- Closes the gear end of a micro servo and hangs it in its tray. 100,000 a year, IP42.
- Datum: centre of the joint face, z up, output toward +y. The case below is 12.2 x 23.5, with a recess 10.6 wide and 1.7 deep, whose lower 0.8 the deck fills.
- Tray: top at z 2.3, cut-out 24 x 12.7, 2 mm screws at y ±14.6.
- Deck at z -0.9 has 1.05 holes at x ±3.9, y -6.3.
- Bearing, 8 x 2, underside z 8.1, at y 5.6: 65 N sideways. A 4.95 shaft passes up; the gap round it is greased at assembly.
- Pin, 1.0, at y -0.6, z 8.1 to 10.3: 40 N sideways.
- Output wheel: 10.12 across, z 3.45 to 7.85. Its notch, 164° wide with its floor at radius 4.1, faces +y. It must stop at ±75°.
- Lower wheels: up to 10.16 across.
- Third pinion, on the pin: 3.84 across.
- Four 1.2 screws at 9.3 x 20.6 enter 2.9.
- Label: 9.7 x 6.5.

Bearing and pin must keep their 6.2 mm distance, so one mould core forms both seats. Glass-filled nylon is stiff enough for the 65 N, about 4 MPa on the bearing's projected area, and lets the screws form their own threads in 1.05 pilots.

The bearing seat is 8.02 across and 2.1 deep, a slip fit with 0.1 of float, so closing the cover doesn't press on the gears. The pin's seat is 1.02. Below the bearing, a pocket of 10.5 clears the wheel, and a rib 14° wide stands in it: 164 less 14 gives the 150° between stops.

Two tongues centre the cover in the case's recess, and two posts end in 1 mm dowels that enter the deck. The tabs are 2.6 thick with 2.6 holes. The mould parts at their underside, with the gate on the tip over the pin. Side walls are mostly 0.8. The label lies in a recess 0.25 deep.

The part in build123d (millimetres):

```python
"""Gear cover."""

import math
from collections import namedtuple
from build123d import *

LENGTH, WIDTH, CORNER = 23.5, 12.2, 0.7
WALL = 0.8
DRAFT, CORE_DRAFT = 1, 0.5
LEAD_IN, INSIDE_R = 0.15, 0.3
JOINT_CHAMFER = 0.1
SCREW_PITCH_X, SCREW_PITCH_Y = 9.3, 20.6
SCREW_LEAD = 0.35
SCREW_CLEAR_D, SCREW_PILOT_D, SCREW_PILOT_DEPTH, SCREW_BOSS_D = 1.4, 1.05, 3.6, 2.7
OUTPUT_Y, GEAR_CENTRES = 5.6, 6.2
MOTOR_CENTRES = 5.7
PIN_Y = OUTPUT_Y - GEAR_CENTRES
MOTOR_Y = PIN_Y - MOTOR_CENTRES
TAB_LENGTH, TAB_Z, TAB_T, TAB_CORNER = 33.4, 2.3, 2.6, 1
TAB_TOP = TAB_Z + TAB_T
MOUNT_PITCH, MOUNT_D = 29.2, 2.6
RIDGE_Z, RIDGE_R, ROOF_ANGLE, ROOF_BLEND_R = 8.7, 1.5, 13.5, 8
EDGE_R, BLEND_R = 0.25, 0.15
BOSS_D, BOSS_TOP, BOSS_EDGE_R = 11.9, 11, 0.4
DISH_D, DISH_DEPTH, SHAFT_HOLE_D = 8.6, 0.1, 5.5
PIN_BOSS_D, PIN_BOSS_TOP = 5.1, 9.7
TIP_D, TIP_TOP, TIP_EDGE_R = 2.4, 11.2, 0.2
GATE_MARK_D, GATE_MARK_DEPTH = 1.5, 0.1
SEAM_Y, SEAM_STEP = -11, 0.15  # under the front tab, the skirt steps in
FRAME_Y, FRAME_W, FRAME_L, FRAME_R, FRAME_DEPTH = -6.9, 10.2, 7, 0.7, 0.25
WHEEL_POCKET_D, PINION_POCKET_D = 10.5, 4.1
RIB_T, HOLD_RIB_X = 0.8, 4.55
HOLD_RIB_Y = OUTPUT_Y - GEAR_CENTRES / 2
POST_X, POST_D, DOWEL_D, DOWEL_L = 3.9, 1.6, 1, 0.6  # two posts dowel the cover to the deck
STOP_R, STOP_ANGLE = 4.2, 14  # the stop is a rib on the wall of the wheel's pocket, below the bearing's seat
RELIEF_D, RELIEF_DEPTH = 7, 0.1  # clears the bearing's inner ring
DECK_SEAT_W, DECK_SEAT_DEPTH = 10.6, 1.7  # milled into the top end
DECK_T, DECK_PLAY = 0.8, 0.05
DECK_TOP = DECK_T - DECK_SEAT_DEPTH
THRUST_H = 0.2
SOCKET_DEPTH = 3
Stage = namedtuple("Stage", "module pressure_angle pinion_teeth wheel_teeth shift pinion_d wheel_d centres face tip_clearance")
TIP_CLEARANCE, FIRST_TIP_CLEARANCE = 0.06, 0.08
STAGES = [
    Stage(0.3, 20, 7, 31, 0.6, 2.94, 9.56, MOTOR_CENTRES, 0.8, FIRST_TIP_CLEARANCE),
    Stage(0.25, 25, 10, 40, 0.35, 3.16, 10.16, GEAR_CENTRES, 0.8, TIP_CLEARANCE),
    Stage(0.3, 25, 9, 31, 0.6, 3.56, 9.98, GEAR_CENTRES, 1.8, TIP_CLEARANCE),
    Stage(0.4, 25, 7, 23, 0.45, 3.84, 10.12, GEAR_CENTRES, 4.4, TIP_CLEARANCE),
]
GEAR_GAP, END_FLOAT = 0.25, 0.1
SEAT_PLAY = 0.02
FACES = [stage.face for stage in STAGES]
WHEEL_Z = [DECK_TOP + THRUST_H + sum(FACES[:k]) + k * GEAR_GAP for k in range(5)]  # undersides of the four wheels and the bearing
BEARING_Z = WHEEL_Z[4]
PIN_D, PIN_L = 1, 14
PIN_Z = WHEEL_Z[0] - SOCKET_DEPTH
BEARING_D = 8
BEARING_W = 2
UP = (Align.CENTER, Align.CENTER, Align.MIN)
DOWN = (Align.CENTER, Align.CENTER, Align.MAX)
ROOF_SLOPE = math.tan(math.radians(ROOF_ANGLE))


def level(z, y=0):
    """A level sketch plane with its origin on the centre line."""
    return Plane((0, y, z), (1, 0, 0), (0, 0, 1))


def edges_at(part, z):
    """The edges that lie level at that height."""
    return [e for e in part.edges() if abs((e @ 0).Z - z) + abs((e @ 0.5).Z - z) + abs((e @ 1).Z - z) < 1e-4]


def screw_places():
    return GridLocations(SCREW_PITCH_X, SCREW_PITCH_Y, 2, 2)


def roof_z(y):
    return RIDGE_Z - abs(y - OUTPUT_Y) * ROOF_SLOPE


def frame_floor(z=0):
    """The plane of the label's seat."""
    return Plane((0, FRAME_Y, z + roof_z(FRAME_Y) - FRAME_DEPTH), (1, 0, 0), Vector(0, 0, 1).rotate(Axis.X, ROOF_ANGLE))


def sector(inner_r, outer_r, degrees):
    """Part of a ring, centred on +y."""
    with BuildSketch() as ring:
        with BuildLine():
            inner = CenterArc((0, 0), inner_r, 90 - degrees / 2, degrees)
            outer = CenterArc((0, 0), outer_r, 90 - degrees / 2, degrees)
            Line(inner @ 0, outer @ 0)
            Line(inner @ 1, outer @ 1)
        make_face()
    return ring.sketch


def cover_mouth():
    """The opening of the cover, between its four screw bosses."""
    with BuildSketch() as outline:
        Rectangle(WIDTH - 2 * WALL, LENGTH - 2 * WALL)
        with screw_places():
            Circle(SCREW_BOSS_D / 2, mode=Mode.SUBTRACT)
        fillet(outline.vertices(), INSIDE_R)
    return outline.sketch


def dowel_places():
    return Locations((-POST_X, MOTOR_Y), (POST_X, MOTOR_Y))


def rib(x0, x1, y, z0, z1, draft=CORE_DRAFT):
    """A pair of cross ribs from x0 out to x1 on both sides, drafted from z0 toward z1."""
    with BuildPart() as pair:
        with BuildSketch(level(z0, y)):
            with GridLocations(x0 + x1, 0, 2, 1):
                Rectangle(x1 - x0, RIB_T)
        extrude(amount=z1 - z0, taper=draft)
    return pair.part


def roof_outline(drop=0):
    """Side view of the gear cover: pitched both ways from the output axis, and running out into the front tab."""
    foot_y = OUTPUT_Y - (RIDGE_Z - TAB_TOP) / ROOF_SLOPE
    top = [(LENGTH, roof_z(LENGTH)), (OUTPUT_Y, RIDGE_Z), (foot_y, TAB_TOP), (-LENGTH, TAB_TOP)]
    with BuildSketch() as outline:
        Polygon((-LENGTH, -1), (LENGTH, -1), *[(y, z - drop) for y, z in top], align=None)
        fillet(outline.vertices().sort_by_distance((foot_y, TAB_TOP - drop))[0], ROOF_BLEND_R)
        fillet(outline.vertices().sort_by(Axis.Y)[-1], RIDGE_R)
    return outline.sketch


def round_boss(y, d, top, edge_r):
    with BuildPart() as boss:
        with BuildSketch(level(TAB_TOP + 1, y)):
            Circle(d / 2)
        extrude(amount=top - TAB_TOP - 1, taper=CORE_DRAFT)
        fillet(boss.edges().sort_by(Axis.Z)[-1], edge_r)
    return boss.part


def skirt_outline():
    """The gear cover below its tabs."""
    with BuildSketch() as outline:
        RectangleRounded(WIDTH, LENGTH, CORNER)
        with Locations((0, SEAM_Y)):
            Rectangle(2 * WIDTH, LENGTH, align=(Align.CENTER, Align.MAX), mode=Mode.SUBTRACT)
        with Locations((0, -LENGTH / 4)):
            RectangleRounded(WIDTH - 2 * SEAM_STEP, LENGTH / 2, CORNER - SEAM_STEP)
    return outline.sketch


def gear_cover_posts():
    """Two tongues centre the cover in the case, and two posts dowel it to the deck"""
    foot_z = DECK_TOP + DECK_PLAY
    with BuildPart() as posts:
        with Locations((0, 0, foot_z)):
            with dowel_places():
                Cone(POST_D / 2, POST_D / 2 + TAB_TOP * math.tan(math.radians(CORE_DRAFT)), TAB_TOP + DECK_T, align=UP)
                Cylinder(DOWEL_D / 2, DOWEL_L, align=DOWN)
        chamfer(edges_at(posts, foot_z - DOWEL_L), LEAD_IN)
        add(rib(HOLD_RIB_X, DECK_SEAT_W / 2 - DECK_PLAY, HOLD_RIB_Y, 0, foot_z))
    return posts.part


def gear_cover_skin():
    """The outside of the gear cover, solid. It parts at the tabs' underside."""
    with BuildPart() as rear_tab:
        with BuildSketch(level(TAB_Z, TAB_LENGTH / 4)):
            RectangleRounded(WIDTH, TAB_LENGTH / 2, TAB_CORNER)
        extrude(amount=TAB_T, taper=DRAFT)
        fillet(rear_tab.edges().group_by(Axis.Z)[-1], EDGE_R)
    with BuildPart() as skin:
        with BuildSketch(level(TAB_Z, (LENGTH - TAB_LENGTH) / 4)) as plan:
            Rectangle(WIDTH, (LENGTH + TAB_LENGTH) / 2)
            fillet(plan.vertices().group_by(Axis.Y)[0], TAB_CORNER)
            fillet(plan.vertices().group_by(Axis.Y)[-1], CORNER)
        extrude(amount=RIDGE_Z, taper=DRAFT)
        with BuildSketch(Plane.YZ):
            add(roof_outline())
        extrude(amount=WIDTH, both=True, mode=Mode.INTERSECT)
        top_edges = [e for e in skin.edges() if e.bounding_box().min.Z > TAB_TOP - EDGE_R]
        fillet([e for e in top_edges if abs(e.center().X) > 1 or abs(e.center().Y) > LENGTH / 2 - EDGE_R], EDGE_R)
        add(rear_tab.part)
        with BuildSketch(level(TAB_Z)):
            add(skirt_outline())
        extrude(amount=-TAB_Z, taper=CORE_DRAFT)
        chamfer(edges_at(skin, 0), JOINT_CHAMFER)
        add(round_boss(OUTPUT_Y, BOSS_D, BOSS_TOP, BOSS_EDGE_R) + round_boss(PIN_Y, PIN_BOSS_D, PIN_BOSS_TOP, BOSS_EDGE_R))
        fillet(skin.edges(Select.NEW), BLEND_R)
        with Locations((0, OUTPUT_Y, BOSS_TOP - DISH_DEPTH)):
            Cylinder(DISH_D / 2, 1, align=UP, mode=Mode.SUBTRACT)
        add(round_boss(PIN_Y, TIP_D, TIP_TOP, TIP_EDGE_R))
        fillet(skin.edges(Select.NEW), BLEND_R)
        with Locations((0, PIN_Y, TIP_TOP)):
            Cone(GATE_MARK_D / 2 - GATE_MARK_DEPTH, GATE_MARK_D / 2, GATE_MARK_DEPTH, align=DOWN, mode=Mode.SUBTRACT)
        with BuildSketch(frame_floor()):
            RectangleRounded(FRAME_W, FRAME_L, FRAME_R)
        extrude(amount=1, dir=(0, 0, 1), mode=Mode.SUBTRACT)
        fillet(skin.edges(Select.NEW), BLEND_R)
        with BuildSketch(level(TAB_TOP)):
            with GridLocations(0, MOUNT_PITCH, 1, 2):
                Circle(MOUNT_D / 2)
        extrude(amount=-TAB_T, taper=CORE_DRAFT, mode=Mode.SUBTRACT)
        fillet([e for e in edges_at(skin, TAB_TOP) if e.is_closed], BLEND_R)
        with Locations((0, OUTPUT_Y, BEARING_Z + BEARING_W + END_FLOAT + RELIEF_DEPTH)):
            Cylinder(SHAFT_HOLE_D / 2, 1, align=UP, mode=Mode.SUBTRACT)
    return skin.part


def gear_cover_room():
    """The hollow of the gear cover, with bearing seat, stop, pin seat and screw pilots"""
    with BuildPart() as room:
        with BuildSketch():
            add(cover_mouth())
        extrude(amount=RIDGE_Z, taper=CORE_DRAFT)
        with BuildSketch(Plane.YZ):
            add(roof_outline(WALL + FRAME_DEPTH))
        extrude(amount=WIDTH, both=True, mode=Mode.INTERSECT)
        for x, y in ((HOLD_RIB_X, HOLD_RIB_Y), (POST_X, MOTOR_Y)):
            add(rib(x, WIDTH / 2, y, 0, RIDGE_Z, -CORE_DRAFT), mode=Mode.SUBTRACT)
        for y, d in ((OUTPUT_Y, WHEEL_POCKET_D), (PIN_Y, PINION_POCKET_D)):
            with BuildSketch(level(WHEEL_Z[3], y)):
                Circle(d / 2)
            extrude(amount=BEARING_Z - WHEEL_Z[3], taper=CORE_DRAFT)
        with BuildSketch(level(BEARING_Z, OUTPUT_Y)):
            add(sector(STOP_R, BOSS_D / 2, STOP_ANGLE))
        extrude(amount=WHEEL_Z[3] - BEARING_Z, taper=CORE_DRAFT, mode=Mode.SUBTRACT)
        with Locations((0, OUTPUT_Y, BEARING_Z)):  # the outer ring slips in, so closing the cover doesn't press on the gears
            Cylinder((BEARING_D + SEAT_PLAY) / 2, BEARING_W + END_FLOAT, align=UP)
            Cone(BEARING_D / 2 + LEAD_IN, (BEARING_D + SEAT_PLAY) / 2, 2 * LEAD_IN, align=UP)
            Cylinder(RELIEF_D / 2, BEARING_W + END_FLOAT + RELIEF_DEPTH, align=UP)
        with Locations((0, PIN_Y, BEARING_Z)):
            Cylinder((PIN_D + SEAT_PLAY) / 2, PIN_Z + PIN_L + 2 * END_FLOAT - BEARING_Z, align=UP)
            Cone(PIN_D / 2 + LEAD_IN, (PIN_D + SEAT_PLAY) / 2, 2 * LEAD_IN, align=UP)
        with screw_places():
            Cylinder(SCREW_PILOT_D / 2, SCREW_PILOT_DEPTH, align=UP)
            Cone(SCREW_CLEAR_D / 2, SCREW_PILOT_D / 2, SCREW_LEAD, align=UP)
    return room.part


with BuildPart() as cover:
    add(gear_cover_skin())
    add(gear_cover_room(), mode=Mode.SUBTRACT)
    add(gear_cover_posts())

result = cover.part
```
